Two of these stand on either side of an arm's wrist and hang the tool head from a 20 mm wrist pin; on one of each pair, a levelling link also holds the head upright. From the wrist axis, the link's pivot bolt, with an M10 thread 13 mm long, is 77.1 mm ahead and 91.9 mm below, and the head's flat plate lies 120 mm below, with M6 screws coming up 40 mm ahead and 20 mm behind in the middle of the part's thickness. The link's bearing sits on the bolt with its middle 15.5 mm out from the part's face, and the bolt clamps it there on a spacer 18 mm across with a 12.5 mm bore. Fast moves put up to 1.6 kN on the pivot bolt at this bearing, and the head with its load pulls down with a few hundred newtons; both sides should be interchangeable, and 36 are needed a year.

The part is a flat plate with every hole at right angles to a face, so it can be laser-cut from 6061-T6 and then drilled, reamed and tapped. Only the lower edge needs more: a laser can leave it 0.3 mm out of square across 15 mm, which would put the pin's hole 120 x 0.3 / 15 = 2.4 mm aside. So that edge is cut 2 mm long and milled square, in the set-up that reams the hole. Both sides are identical. The one without a link just leaves its M10 thread empty.

A thickness of 15 mm takes the whole 13 mm thread of the pivot bolt. The 1.6 kN tips the bolt with 1600 x 15.5 = 25 N m, which the thread shouldn't carry alone: the bolt must clamp the spacer hard on the part. Inside its chamfer the spacer's foot has 104 mm2 and a section modulus of 341 mm3, so it stays shut from 25000 x 104 / 341 = 7.6 kN. Tightened with 30 N m, the bolt clamps with about 30 / (0.2 x 0.010) = 15 kN. The foot then presses with up to 15000 / 104 + 25000 / 341 = 217 MPa, and 6061-T6 yields at 276 MPa. The thickness also leaves 4.5 mm of metal on each side of the M6 threads, which run 22 mm up from the lower edge.

That edge is 133 mm long and stands square on the head's plate. The outline goes 22 mm past the pivot bolt at the front, then slopes back to a rounded top 30 mm above the wrist axis, which saves moving mass. The 20 mm hole is reamed for the pin. Its lead-in is on the face toward the link, where the pin comes out; the pin enters from the other side on its own 0.5 mm chamfer.

CAD program (CadQuery, mm):

```python
"""Cheek, drawn lying flat: the wrist axis is z, x points to the rear and y up. So the face that looks to FRONT is the lower edge."""

import math
import cadquery as cq

LEAD_IN = 0.5  # chamfer at seats, spigots and shaft ends

LINK_OFFSET = 120
LOWER_PIN = 40
CHEEK_T = 15
HEAD_Z = -120
CHEEK_SCREW_Y = (-40, 20)


def polar(length, angle):
    """(x, y) of a point at this distance from the wrist axis; the angle runs from straight down toward the front."""
    return -length * math.sin(math.radians(angle)), -length * math.cos(math.radians(angle))


u, v = polar(LINK_OFFSET, LOWER_PIN)

cheek = (
    cq.Workplane("XY")
    .polyline([(u - 22, HEAD_Z), (34, HEAD_Z), (34, 30), (-22, 30), (u - 22, v + 14)])
    .close()
    .extrude(CHEEK_T)
)
cheek = (
    cheek.edges("|Z")
    .edges(cq.selectors.NearestToPointSelector((u - 22, v + 14, CHEEK_T / 2)))
    .fillet(20)
)
cheek = cheek.edges("|Z and <Y").fillet(1)
cheek = cheek.edges("|Z and >Y").fillet(28)

cheek = (
    cheek.faces(">Z")
    .workplane(origin=(0, 0, CHEEK_T))
    .cskHole(20, 20 + 2 * LEAD_IN, 90)
    .pushPoints([(u, v)])
    .hole(10)
)

screws = (
    cq.Workplane("XZ", origin=(0, HEAD_Z, CHEEK_T / 2))
    .pushPoints([(x, 0) for x in CHEEK_SCREW_Y])
    .circle(6 / 2)
    .extrude(-22)
)

result = cheek.cut(screws)
```
